- Side valve body: lets a pump draw from its own bottle or a second one. x is from the pump's axis, z from the second bottle's tube.
- Valve block: face at x 16, with 3.5 mm ports at z 0 (pump) and z −7.5 (own bottle), each ringed by an O-ring 0.3 mm proud.
- Housing: bore 14.8 to 15 mm, axis z −3.75, to x 35.5. Two side keys, at most 2.3 mm thick, reach in to 3.5 mm from that axis.
- Collar: left-hand thread 17 × 1, x 36.2 to 40.3, pulls inward.
- Plug: upright at x 49.5, taper 1:5, 10 mm at z 0, tip z −4.5; O-ring in an 11 mm bore at z 6.3; 40 N spring.
- Shells: 14 mm bore round the plug, closed at z −13.5 and stepped in at z 8.5; neck window 13.2 mm wide.
- Tube 5 × 3.5; nut 18 × 1.5 from x 63.8; clamping cone from x 72.6.
- Suction below 1 bar; acids, ethanol; 121 °C steam.
- 5,000 yearly.

Twin passages, an upright barrel and a flat neck make this poor lathe work. At 5,000 a year a mould pays. PFA resists the acids and, unlike PTFE, can be injection moulded.

- **Passages:** both are 3.5 mm, with 4 mm between them. The upper runs straight through to the tube. The lower ends in the room under the plug's tip, which is 5 mm deep.
- **Stub:** its flat end presses on both O-rings at once. Side grooves take the housing's keys, so the ports stay in line while the collar turns.
- **Neck:** 12 mm wide, to pass the shells' window with 0.6 mm each side at its widest.
- **Barrel:** 14.1 mm outside, gripped by the 14 mm shells.
- **Plug seat:** the taper has to seal, and moulded plastic shrinks unevenly, so it is bored to size afterwards.
- **Tube end:** a ring-shaped hollow separates the thread from the clamping nose. The walls beside it are at most 2.3 mm thick, where a solid end would sink. The 4.9 mm socket grips the tube over 11 mm.

The model, in CadQuery:

```python
"""Side valve body. x = 0 is the plug's axis, 49.5 mm out from the pump's; z = 0 is the axis of the second bottle's tube.
The collar draws the stub's flat end onto the two O-rings in the valve block; the stub's grooves take the housing's keys."""

import math

import cadquery as cq

PRESS = 0.1
DRAW = 0.5
BOSS_L = 29.8
BOSS_END = 35.5
PASSAGE = 3.5
CORE_D = 20
STUB_D, STUB_FLOOR, STUB_THREAD, KEY_W, KEY_Y = 14.6, 16, 17, 2.4, 2.5
SIDE_X = 49.5
TOWER_D = 18
SHELL_DROP = 16
PLUG_D = 10
PLUG_TAPER = 5
PLUG_BORE = 11
PLUG_SEAL_Z = 6.3
SOURCE_DROP = 7.5
SELECTOR_FLOOR = -9.5
BARREL_OD = 14
BARREL_TOP = 8.5
NECK_D = 6.6
NECK_W = 12
NUT_THREAD = 18
CORE_END = 13.5
NOSE_D = 9
NOSE_TIP = 7
NOSE_L = 3
TUBE_DEPTH = 8
SIDE_NUT = 9.1
COLLAR_STEP = BOSS_END + 0.2 - BOSS_L
TUBE_D = 5


def rod(d, start, end, z=0):
    return cq.Workplane("YZ", origin=(start, 0, z)).circle(d / 2).extrude(end - start)


def turned(*corners, z=0):
    """A solid turned about the X direction at height z, through corners (x, radius)."""
    return cq.Workplane("XY", origin=(0, 0, z)).polyline(corners).close().revolve(360, (0, 0, 0), (1, 0, 0))


def plug_radius(z):
    return (PLUG_D + z / PLUG_TAPER) / 2


def plug_seat(floor):
    """(radius, z) from the mouth down: lead-in and bore for the O-ring, then the taper."""
    r = PLUG_BORE / 2
    return [(r + 0.5, CORE_D / 2), (r + 0.5, PLUG_SEAL_Z + 2), (r, PLUG_SEAL_Z + 1), (r, (PLUG_BORE - PLUG_D) * PLUG_TAPER), (plug_radius(floor), floor)]


def plug_room(floor):
    return (
        cq.Workplane("XZ")
        .polyline([(0, CORE_D / 2), *plug_seat(floor), (0, floor)])
        .close()
        .revolve(360, (0, 0, 0), (0, 1, 0))
    )


STUB_END, STUB_THREAD_X = STUB_FLOOR - SIDE_X, (BOSS_L + DRAW + COLLAR_STEP - SIDE_X, -TOWER_D / 2 - DRAW)

(start, front), end, r, middle = STUB_THREAD_X, SIDE_NUT + CORE_END, STUB_D / 2, -SOURCE_DROP / 2

barrel_floor = 2.5 - SHELL_DROP
part = (
    cq.Workplane("XY", origin=(0, 0, barrel_floor))
    .circle((BARREL_OD + PRESS) / 2)
    .extrude(BARREL_TOP - barrel_floor)
)
for z in (0, -SOURCE_DROP):
    part = part.union(rod(NECK_D, front, 0, z))
part = part.union(
    cq.Workplane("XY", origin=(front, 0, middle)).box(-front, NECK_W, SOURCE_DROP, centered=(False, True, True))
)
part = part.union(
    turned(
        (STUB_END, 0),
        (STUB_END, r - 0.2),
        (STUB_END + 0.6, r),
        (start, r),
        (start, STUB_THREAD / 2),
        (front, STUB_THREAD / 2),
        (front, 0),
        z=middle,
    )
)

# key grooves, widening outwards by 1 degree a side
key_l = -BARREL_OD / 2 - STUB_END
flare = 2 * r * math.tan(math.radians(1))
groove = (
    cq.Workplane("XZ", origin=(STUB_END - 1 + key_l / 2, -KEY_Y, middle))
    .rect(key_l, KEY_W)
    .workplane(offset=r)
    .rect(key_l + flare, KEY_W + flare)
    .loft()
)
part = part.cut(groove).cut(groove.mirror("XZ"))

part = part.union(
    turned(
        (0, 0),
        (0, 5),
        (SIDE_NUT + 2.3, 5),
        (SIDE_NUT + 2.7, NUT_THREAD / 2),
        (end, NUT_THREAD / 2),
        (end, 6.9),
        (SIDE_NUT + 5, 6.7),
        (SIDE_NUT + 5, NOSE_D / 2 + 0.2),
        (end, NOSE_D / 2),
        (end + NOSE_L, NOSE_TIP / 2),
        (end + NOSE_L, 0),
    )
)
part = part.cut(plug_room(SELECTOR_FLOOR))
part = part.cut(rod(PASSAGE, STUB_END, end))
part = part.cut(rod(PASSAGE, STUB_END, 0, -SOURCE_DROP))
part = part.cut(rod(TUBE_D - PRESS, end - TUBE_DEPTH, end + NOSE_L))

result = part
```
